- Joins two plastic cranks, half a turn apart, in a toy's gearbox. 100,000 a year.
- Datum: the middle between the cranks.
- Each crank has a journal 5.6 across that starts 7.35 from the middle and runs in its own bearing. Its blind bore can be 3.8 deep, is made to suit the shaft, and needs at least 1.5 of wall.
- A plastic clutch dog is also pressed on, from 3.4 to 7.35 right of the middle. A gear beside it turns loose on the shaft when the clutch slips.
- Torque: 60 mN m walking, 150 at most. Speed 100 rpm. Greased.
- Each crank's pin is pushed sideways, 4.3 outside the middle of its bearing, with 60 N when the clutch slips in mid-swing.
- The pressed pieces must not turn on it.

Each crank's journal takes the side load in its own bearing, but the pin's overhang still bends the shaft.

The wall round the bore allows about 2.6 mm, so I use 2.5 wire. At 150 mN m the shear stress is 16 × 150 / (π × 2.5³) = 49 MPa. The overhang adds 60 × 4.3 / 1.53 = 170 MPa of bending, which drawn C10C wire bears. The grip in the plastic is the harder part: 150 / 1.25 = 120 N at the surface. A 2 mm shaft would raise that to 150 N, so the thicker one is worth having.

The length is 2 × (7.35 + 3.8) = 22.3, which fills both bores. A 0.3 chamfer at each end starts the press without shaving the plastic.

A plain round blank is cut and headed from wire with no turning. Knurls are then rolled where the cranks and the dog sit, while the gear's stretch stays smooth.

The model, in OpenSCAD:

```openscad
// Output shaft, before its knurls are rolled. z runs along it from its right end; the middle between the cranks is at z = 11.15.

$fn = 96;

CASE_HALF = 10;
END_PLAY = 0.15;
CRANK_SHAFT_D = 2.5;
JOURNAL_LONG = 2.8;
CRANK_GRIP = 3.8;
CRANK_X = CASE_HALF + END_PLAY;
CRANK_SHAFT_LONG = 2 * (CRANK_X - JOURNAL_LONG + CRANK_GRIP);
lead = 0.3;

module rod(d, long, lead) {
    r = d / 2;
    rotate_extrude()
        polygon([[0, 0], [r - lead, 0], [r, lead], [r, long - lead], [r - lead, long], [0, long]]);
}

rod(CRANK_SHAFT_D, CRANK_SHAFT_LONG, lead);
```
